- Back half of the hip block of a hand-posed magnetic toy robot. The block carries two feet and the torso.
- Datum: centre of the block's lower face; x across, y up, z into this half.
- Front half, in ABS, meets it at z = 0. Outline there: 28 mm across at the foot, 37 from y 9.5 to 30.5, 24 at the top. Its face has ridges 0.4 high. Its two pins, 2.7 across, reach 6.5 past the joint at (-10.5, 28.75) and (10.5, 8.75).
- Neighbouring blocks swivel here on spigots 11 across and 0.8 high, inside flat rings 15 across. Ring faces: x = ±18.6 at y 18.75; y = 0; y = 44.
- This block holds a magnet disc, 8 x 3, facing each spigot, with at most 1.5 mm of its own wall before it.
- Pull about 4 N a joint; 1 kg dropped from 100 mm.
- Discs must never come out; washed by hand.
- 100,000 a year.

The joint plane cuts all four swivel faces in half, so the whole shell, half sockets included, comes out of the mould in a straight pull. I injection mould it in ABS, which welds to the ABS front, with 1.6 mm walls.

Each socket is 11.4 mm across and 1.0 deep, so the spigot turns freely and never bottoms. The lands round them stand 0.1 mm proud and have no draft, which keeps the neighbours square. On the sides the land is 9 mm wide over both halves and ramps into the round.

Behind each socket 1.2 mm of wall remains, then a slot of 8.3 x 3.3 mm with a lead-in and a rib that stops the disc half way in. Ribs 1 mm thick close round every slot, so the front's ridges can weld each disc into its own cell. Two of them run on from side to side as bulkheads and take a blow across the block. Two tubes of 2.8 mm bore receive the pins.

The part in build123d (millimetres):

```python
"""Hip back."""

import math
from build123d import *

WALL = 1.5  # head, arms and feet
BARREL_WALL = 1.6  # hip and torso
RIB = 0.9  # at the tip
WELD_RIB = 1  # at the tip of a rib or sleeve that is welded
DRAFT = 1
RIB_DRAFT = 0.5
LEAST_CORNER = 0.9
ROOT_R = 0.4  # inside corners
LEAD_IN = 0.3
PLAY = 0.15  # a side, between the two mouldings of a block
RIDGE_H = 0.4
RIDGE_W = 0.6
RIDGE_SLOPE = 30
RIDGE_AT = 0.8  # from the outside to the middle of the ridge
RING_AT = 0.65  # from a magnet's slot to the middle of the ridge round it
RIDGE_TIP = RIDGE_W - 2 * RIDGE_H * math.tan(math.radians(RIDGE_SLOPE))
RELIEF = 0.2  # keeps the mouths of the pin tubes off the seam
TUBE_BORE = 2.8
PIN_LENGTH = 3
BARREL_PIN_LENGTH = 6.5  # finds its tube 2 mm before the shell reaches the discs
BARREL_PIN_PLAY = 0.05  # a side; keeps the two halves of each seat level
BARREL_PIN = (10.5, 10)  # from the middle between the side seats; its mate lies opposite
MAGNET_D = 8
MAGNET_H = 3
MAGNET_SEAT_D = 8.2
MAGNET_END_PLAY = 0.3
SEAM_SKIN = 1.2  # the wall over a magnet where the weld runs along it: barrels and head
POCKET = (MAGNET_D + 2 * PLAY, MAGNET_H + MAGNET_END_PLAY)  # a disc's slot in a barrel, across and along its axis
POCKET_SLOPE = 15  # of its lead-in
PAD_D = 15  # thrust ring
PAD_H = 0.2  # above all else on that side of its block
SPIGOT_D = 11
SPIGOT_H = 0.8
SOCKET_D = 11.4
SOCKET_DEPTH = 1
SEAT_D = 16  # the flat land round each socket
SEAT_H = 0.1  # above all else on that side of its barrel
SEAT_SLOPE = 15
SIDE_SEAT_W = 9  # on a barrel's side the land is this wide, and ramps down into the round
SIDE_SEAT_RAMP = 30
BARREL_R = 18.5
CORNER_R = 2
END_R = 1.5
END_TRIM = 0.2  # what the drafted end face takes off the rounded edge
HIP_H = 44
HIP_COLLAR_R = 14
HIP_COLLAR_H = 4
HIP_BARREL = (9.5, 30.5)  # from, to
HIP_HOLLOW = (27, 43, -14)  # the hollow sweep of the cone: centre and radius
HIP_TOP_R = 12
SEAT_X = BARREL_R + SEAT_H
END_WALL = SOCKET_DEPTH + SEAM_SKIN
ROOM_X = SEAT_X - END_WALL
HEEL = (16.5, 0, 21)
NOSE = (-16.5, 0, 16.5)
FOOT_TILT = math.degrees(math.asin((HEEL[2] - NOSE[2]) / (HEEL[0] - NOSE[0])))  # the track lies flat on the table from heel to nose
FOOT_Z = HEEL[2] - HEEL[0] * math.sin(math.radians(FOOT_TILT))
HIP = [
    (HIP_COLLAR_R - END_R, END_R - END_TRIM, END_R),
    (HIP_COLLAR_R + END_R, HIP_COLLAR_H - END_R / 2, -END_R),
    (BARREL_R - CORNER_R, HIP_BARREL[0], CORNER_R),
    (BARREL_R - CORNER_R, HIP_BARREL[1], CORNER_R),
    HIP_HOLLOW,
    (HIP_TOP_R - END_R, HIP_H + END_TRIM - END_R, END_R),
]


def lean(height, angle=DRAFT):
    """How far a drafted wall moves in over its height."""
    return height * math.tan(math.radians(angle))


def mirrored(circles):
    return [(-x, y, r) for x, y, r in reversed(circles)]


def outline(circles, inset=0.0, z=0.0):
    """The face inside the arcs and tangents round the circles, drawn in by inset, at height z."""
    rounds = [(Vector(x, y), r) for x, y, r in circles]
    normals = [
        (b - a).normalized().rotate(Axis.Z, -math.degrees(math.acos((ra - rb) / (b - a).length)))
        for (a, ra), (b, rb) in zip(rounds, rounds[1:] + rounds[:1])
    ]
    arcs = []
    for (centre, r), before, after in zip(rounds, normals[-1:] + normals[:-1], normals):
        radius = max(r - inset, LEAST_CORNER) if r > 0 else r - inset
        centre -= (before + after) * ((radius - r + inset) / (1 + before.dot(after)))
        arcs.append((centre + before * radius, centre + after * radius, before.rotate(Axis.Z, 90)))
    with BuildSketch(Plane.XY.offset(z), mode=Mode.PRIVATE) as face:
        with BuildLine():
            for (start, end, way), following in zip(arcs, arcs[1:] + arcs[:1]):
                TangentArc(start, end, tangent=way)
                Line(end, following[0])
        make_face()
    return face.sketch


def turned(*points):
    """A solid of revolution about z, from the (radius, z) corners of its side."""
    with BuildPart(mode=Mode.PRIVATE) as solid:
        with BuildSketch(Plane.XZ):
            Polygon((0, points[0][1]), *points, (0, points[-1][1]), align=None)
        revolve(axis=Axis.Z)
    return solid.part


def tube(length):
    """A tube from its mouth at z = 0 up to its root: the socket of a pin."""
    bore, flare = TUBE_BORE / 2, lean(length, RIB_DRAFT)
    with BuildPart(mode=Mode.PRIVATE) as part:
        with BuildSketch(Plane.XZ):
            Polygon((bore, LEAD_IN), (bore + LEAD_IN, 0), (bore + RIB, 0), (bore + RIB + flare, length), (bore - flare, length), align=None)
        revolve(axis=Axis.Z)
    return part.part


def pin(length, proud=PIN_LENGTH, play=PLAY):
    """A cross-shaped pin from its root at z = 0 up to its tip, which stands proud of the seam."""
    tip, web = TUBE_BORE / 2 - play - lean(proud, RIB_DRAFT), RIB + 2 * lean(length, RIB_DRAFT)
    with BuildPart(mode=Mode.PRIVATE) as part:
        with BuildSketch():
            Rectangle(2 * TUBE_BORE, web)
            Rectangle(web, 2 * TUBE_BORE)
        extrude(amount=length, taper=RIB_DRAFT)
        add(turned((tip + lean(length, RIB_DRAFT), 0), (tip, length - 2 * LEAD_IN), (tip - LEAD_IN, length)), mode=Mode.INTERSECT)
    return part.part


def ridge(root, fields, z):
    """A weld ridge that hangs from a joint face at height z. root: its outer edge there; fields: what its tip encloses."""
    with BuildPart(mode=Mode.PRIVATE) as part:
        extrude(Pos(0, 0, z) * root, RIDGE_H, dir=(0, 0, -1), taper=RIDGE_SLOPE)
        extrude(Pos(0, 0, z - RIDGE_H) * fields, RIDGE_H, dir=(0, 0, 1), taper=RIDGE_SLOPE, mode=Mode.SUBTRACT)
    return part.part


def spigot(pad_h):
    """The male joining face: the pad's thrust ring at z = 0, the spigot below it, the pad's root at pad_h."""
    return turned(
        (SPIGOT_D / 2 - LEAD_IN, -SPIGOT_H),
        (SPIGOT_D / 2, LEAD_IN - SPIGOT_H),
        (SPIGOT_D / 2, 0),
        (PAD_D / 2, 0),
        (PAD_D / 2 + lean(pad_h), pad_h),
    )


def seat(ramped):
    """The land of the female joining face, with its top at z = 0."""
    with BuildPart(mode=Mode.PRIVATE) as part:
        add(turned((SEAT_D / 2 + lean(END_WALL, SEAT_SLOPE), -END_WALL), (SEAT_D / 2, 0)))
        if ramped:
            with BuildSketch(Plane.XZ):
                Trapezoid(SIDE_SEAT_W + 2 * lean(END_WALL, 90 - SIDE_SEAT_RAMP), END_WALL, SIDE_SEAT_RAMP, align=(Align.CENTER, Align.MAX))
            extrude(amount=SEAT_D, both=True, mode=Mode.INTERSECT)
    return part.part


def socket(reach):
    """The room of the female joining face: its seat at z = 0, the socket below it, and the way in up to reach."""
    bore, mouth = SOCKET_D / 2, SOCKET_D / 2 + 2 * LEAD_IN
    return turned((bore, -SOCKET_DEPTH), (bore, -LEAD_IN), (mouth, LEAD_IN), (mouth, reach))


def on_seam(at, axis):
    """The place of a joining face that the seam halves; its z is the axis."""
    return Location(Plane((*at, 0), (0, 0, -1), axis))


def seats(height, side_y, male_end):
    """The places of a barrel's female joining faces: both sides, the upper end, and the lower end unless that is male."""
    places = [on_seam((SEAT_X, side_y), (1, 0, 0)), on_seam((-SEAT_X, side_y), (-1, 0, 0)), on_seam((0, height), (0, 1, 0))]
    return places if male_end else [*places, on_seam((0, 0), (0, -1, 0))]


def barrel_sockets(height, side_y, male_end, reach=BARREL_R):
    """The rooms of the sockets. Each dips, so that its floor, which bears nothing, has draft."""
    return [place * Rot(0, RIB_DRAFT, 0) * socket(reach) for place in seats(height, side_y, male_end)]


def pockets(height, side_y, male_end):
    """The middles of a barrel's four magnet slots on its seam, each with its y outward: below, above, and at the sides."""
    lowest, half = SEAM_SKIN - SPIGOT_H if male_end else END_WALL, POCKET[1] / 2
    return [
        Pos(0, lowest + half) * Rot(0, 0, 180),
        Pos(0, height - END_WALL - half),
        Pos(ROOM_X - half, side_y) * Rot(0, 0, -90),
        Pos(half - ROOM_X, side_y) * Rot(0, 0, 90),
    ]


def grown(size, margin):
    return [side + 2 * margin for side in size]


def half_round(circles, inset):
    """Half of a barrel, drawn in by inset: its axis is y, and it lies above z = 0."""
    section = outline(circles + mirrored(circles), inset)
    with BuildPart(mode=Mode.PRIVATE) as part:
        with BuildSketch() as half:
            add(section)
            split(bisect_by=Plane.YZ, keep=Keep.BOTTOM)
        revolve(half.sketch, Axis.Y, 180)
    return part.part


def barrel_fields(height, side_y, male_end, near, far):
    """What a barrel's ribs enclose on its seam. They lie from near to far off the slots: a wall round each slot,
    two bulkheads from side seat to side seat, and two struts behind a spigot. These take a blow, which would else peel the rim's weld."""
    with BuildSketch(mode=Mode.PRIVATE) as fields:
        with Locations((0, height / 2)):
            Rectangle(*grown((2 * ROOM_X, height - 2 * END_WALL), near))
        with Locations((0, side_y)), GridLocations(0, POCKET[0] + near + far, 1, 2):
            Rectangle(3 * BARREL_R, far - near, mode=Mode.SUBTRACT)
        if male_end:
            with GridLocations(POCKET[0] + near + far, 0, 2, 1):
                Rectangle(far - near, side_y - POCKET[0] / 2 - far, align=(Align.CENTER, Align.MIN), mode=Mode.SUBTRACT)
        with Locations(*pockets(height, side_y, male_end)):
            Rectangle(*grown(POCKET, far), mode=Mode.SUBTRACT)
            Rectangle(*grown(POCKET, near))
    return fields.sketch


def barrel_room(circles, height, side_y, male_end):
    """The hollow of a half shell: its bays, and four slots, each with a lead-in and a rib that stops its disc half way in."""
    slots = pockets(height, side_y, male_end)
    with BuildPart(mode=Mode.PRIVATE) as room:
        with BuildSketch() as plan:
            add(barrel_fields(height, side_y, male_end, 0, WELD_RIB))
            fillet(plan.vertices(), ROOT_R)
        extrude(amount=BARREL_R, taper=RIB_DRAFT)
        with BuildSketch():
            with Locations((0, height / 2)):
                Rectangle(3 * BARREL_R, height - 2 * END_WALL)
        extrude(amount=BARREL_R, taper=RIB_DRAFT, mode=Mode.INTERSECT)
        add(half_round(circles, BARREL_WALL), mode=Mode.INTERSECT)
        with BuildSketch(Plane.XY.offset(BARREL_R)):
            with Locations(*slots):
                Rectangle(RIB + 2 * lean(BARREL_R - POCKET[0] / 2, RIB_DRAFT), POCKET[1] + WELD_RIB)
        extrude(amount=POCKET[0] / 2 - BARREL_R, taper=RIB_DRAFT, mode=Mode.SUBTRACT)
        with BuildSketch():
            with Locations(*slots):
                RectangleRounded(*grown(POCKET, LEAD_IN), ROOT_R + LEAD_IN)
        extrude(amount=WALL, taper=POCKET_SLOPE)
    return room.part


def barrel_posts(circles, side_y, front):
    """The pins of a front shell or the tubes of a back shell, which grow from the inside of its wall in two opposite bays."""
    across, along = BARREL_PIN
    if front:
        post = Pos(0, 0, BARREL_R) * Rot(180, 0, 0) * pin(BARREL_R + BARREL_PIN_LENGTH, BARREL_PIN_LENGTH, BARREL_PIN_PLAY)
    else:
        post = Pos(0, 0, RELIEF) * tube(BARREL_R)
    with BuildPart(mode=Mode.PRIVATE) as part:
        with Locations(*[(way * (across if front else -across), side_y + way * along) for way in (1, -1)]):
            add(post)
        within = outline(circles + mirrored(circles), BARREL_WALL / 2)
        revolve(split(within, Plane.YZ, mode=Mode.PRIVATE), Axis.Y, mode=Mode.INTERSECT)
    return part.part


def barrel_ridges(circles, height, side_y, male_end):
    """The weld ridges of a front shell: all round the wall and behind each socket, round each slot, and along every rib."""
    section, slots, near = circles + mirrored(circles), pockets(height, side_y, male_end), RING_AT - RIDGE_TIP / 2
    with BuildSketch(mode=Mode.PRIVATE) as root:
        with Locations((0, height / 2)):
            Rectangle(*grown((2 * ROOM_X, height - 2 * END_WALL), RING_AT + RIDGE_W / 2))
        add(outline(section, RIDGE_AT - RIDGE_W / 2), mode=Mode.INTERSECT)
        with Locations(*slots):
            Rectangle(*grown(POCKET, RING_AT + RIDGE_W / 2))
    with BuildSketch(mode=Mode.PRIVATE) as fields:
        add(barrel_fields(height, side_y, male_end, near, near + RIDGE_TIP))
        add(outline(section, RIDGE_AT + RIDGE_TIP / 2), mode=Mode.INTERSECT)
        with Locations(*slots):
            Rectangle(*grown(POCKET, near))
    return ridge(root.sketch, fields.sketch, 0)


circles = HIP
height = HIP_H
side_y = FOOT_Z
front = False
male_end = False

low = PAD_H if male_end else SEAT_H
left, right, *ends = seats(height, side_y, male_end)
with BuildPart() as part:
    add(half_round(circles, 0))
    with BuildSketch():
        with Locations((0, low)):
            Rectangle(3 * BARREL_R, height - SEAT_H - low, align=(Align.CENTER, Align.MIN))
    extrude(amount=2 * BARREL_R, taper=RIB_DRAFT, mode=Mode.INTERSECT)
    # Joining faces. Only the narrow rings that bear have no draft, so that no block rocks; they shrink clear of the cavity
    add([place * seat(ramped=True) for place in (left, right)])
    add([place * seat(ramped=False) for place in ends])
    add(barrel_sockets(height, side_y, male_end), mode=Mode.SUBTRACT)
    if male_end:
        waist = on_seam((0, 0), (0, 1, 0))
        add(waist * spigot(WALL / 2))
        tip = waist * Pos(0, 0, -SPIGOT_H) * Rot(0, RIB_DRAFT, 0)
        split(bisect_by=Plane(tip))
        add(tip * turned((MAGNET_SEAT_D / 2, SEAM_SKIN), (MAGNET_SEAT_D / 2, SEAM_SKIN + MAGNET_H)), mode=Mode.SUBTRACT)
    split(bisect_by=Plane.XY)
    # Inside
    add(barrel_room(circles, height, side_y, male_end), mode=Mode.SUBTRACT)
    add(barrel_posts(circles, side_y, front))
    if front:
        add(barrel_ridges(circles, height, side_y, male_end))

result = part.part
```
